In a wind chime, a wooden striker 65 mm across hangs on a 1.2 mm braided cord and would tip on the knot that carries it. A slim guide standing on the striker must keep it within 2° of square to the cord. From the striker's upper face as datum, the guide is glued into a central socket 6.2 mm wide and 7 mm deep. Below the socket floor the cord passes through a 2 mm hole in 5 mm of wood, with the knot underneath. Above, the cord hangs from a fixed eyelet 148 mm over the datum, and some of it must stay free to bend there. The cord must not slip out sideways. A light breeze has to move the whole assembly, so the guide may weigh no more than 5 g. It is seen outdoors beside brass. Quantity: 20,000 a year.

Squareness comes from length. The sleeve is 113 mm long, 7 mm of it in the socket, and its bore is 4.4 mm. The cord can then stray 1.6 mm at the top and 0.4 mm at the hole, over 118 mm: about 1°. Some 42 mm of cord stays free below the eyelet.

Aluminium 5052 strip, 0.8 mm thick, keeps it to about 3.7 g; brass would weigh nearly 12 g. The strip is cropped, curled on a multi-slide, tumbled and anodised gold. At this volume that avoids drawn tube and a sawing operation.

Curling leaves an open seam. The round part covers 300°, and two flat lips close the gap to 0.8 mm, which a 1.2 mm cord cannot pass.

The 6 mm outside diameter leaves 0.1 mm a side for glue in the socket, except at the lips, which stand about 0.1 mm proud.

CAD program (CadQuery, mm):

```python
"""Sleeve, standing on z = 0, the socket's floor: the striker's upper face is at z = 7."""

import math

import cadquery as cq

SOCKET_DEPTH = 7
SLEEVE_D, SLEEVE_ABOVE = 6, 106
CURL = 300  # degrees; its two flat lips leave a seam of 0.8, where the cord shows but can't pass
SLEEVE_T = 0.8
SLEEVE_L = SLEEVE_ABOVE + SOCKET_DEPTH
length = SLEEVE_L

outer_r = SLEEVE_D / 2
inner_r = outer_r - SLEEVE_T
start = math.radians(90 - CURL / 2)
c, s = math.cos(start), math.sin(start)

# the right lip: where it leaves the curl, and its flat end
outer_x, outer_y = outer_r * c, outer_r * s
inner_x, inner_y = inner_r * c, inner_r * s
dx, dy = SLEEVE_T * s, -SLEEVE_T * c

result = (
    cq.Workplane("XY")
    .moveTo(outer_x, outer_y)
    .threePointArc((0, outer_r), (-outer_x, outer_y))
    .lineTo(-(outer_x + dx), outer_y + dy)
    .lineTo(-(inner_x + dx), inner_y + dy)
    .lineTo(-inner_x, inner_y)
    .threePointArc((0, inner_r), (inner_x, inner_y))
    .lineTo(inner_x + dx, inner_y + dy)
    .lineTo(outer_x + dx, outer_y + dy)
    .close()
    .extrude(length)
)
```
